The base of our storage rack houses drawers and electronics, and at each end there is an opening between the posts. Please close it with one part that fits either end.

Measure x inward from the posts' inner faces, y from mid-depth, and z from the top of the base rails. The posts are 38 mm square and stand at y 242 to 280, front and rear. Two base rails, also 38 mm square, run inward from them. The lowest deck's edge is at z 110. Front and rear panels have their inner faces at y ±275.5. The drawer supports leave you 125 mm in x.

Posts, rails and panels are bare 304, welded together. The deck's load goes into the posts and other base parts, so this part needn't carry any. It gets wiped with isopropanol, and hands and cables come near it during assembly. At 60 pairs of racks a year, with four ends to a pair, that makes 240.

This part needn't carry any load, so closing the gap and welding it easily decide its shape. It is a channel, laser cut and folded from 1.5 mm 304 sheet, 551 mm long and 110 mm high, which fills the space between front and rear panels and between rails and deck.

The opening between the posts is 484 mm wide, so the web laps 33.5 mm behind each post and leaves no slit beside it. Its smooth side faces outward for wiping.

The 20 mm flanges point inward. The lower one lies across both base rails and gives about 15 mm of flat width to weld, where a plain sheet would stand on its 1.5 mm edge. The channel is symmetrical, so the same piece fits left and right.

Bare 304 matches the frame it is welded to and takes isopropanol without paint. The program draws the cut edges sharp; after cutting they are broken 0.3 mm for the hands and cables that pass them.

The part in CadQuery (millimetres):

```python
"""Base side. z = 0 is at mid-height, 55 mm above the top of the base rails."""

import cadquery as cq

DEPTH = 560
TUBE = 38
TUBE_R = 3
FRAME_Z = 92
BASE_Z = FRAME_Z + TUBE
SHEET, BEND_R = 1.5, 3
DECK_Z = (280, 780, 1280)
EDGE = 40
FACE_Y = DEPTH / 2 - TUBE_R  # outer faces of fronts and back
INNER_Y = FACE_Y - SHEET
BASE_H = DECK_Z[0] - EDGE - BASE_Z
FLANGE = 20

length = 2 * INNER_Y
width = BASE_H
leg = FLANGE

inside = (
    cq.Workplane("XY", origin=(SHEET, 0, 0))
    .box(leg - SHEET, length, width - 2 * SHEET, centered=(False, True, True))
    .edges("|Y and <X")
    .fillet(BEND_R)
)

result = (
    cq.Workplane("XY")
    .box(leg, length, width, centered=(False, True, True))
    .edges("|Y and <X")
    .fillet(BEND_R + SHEET)
    .cut(inside)
)
```
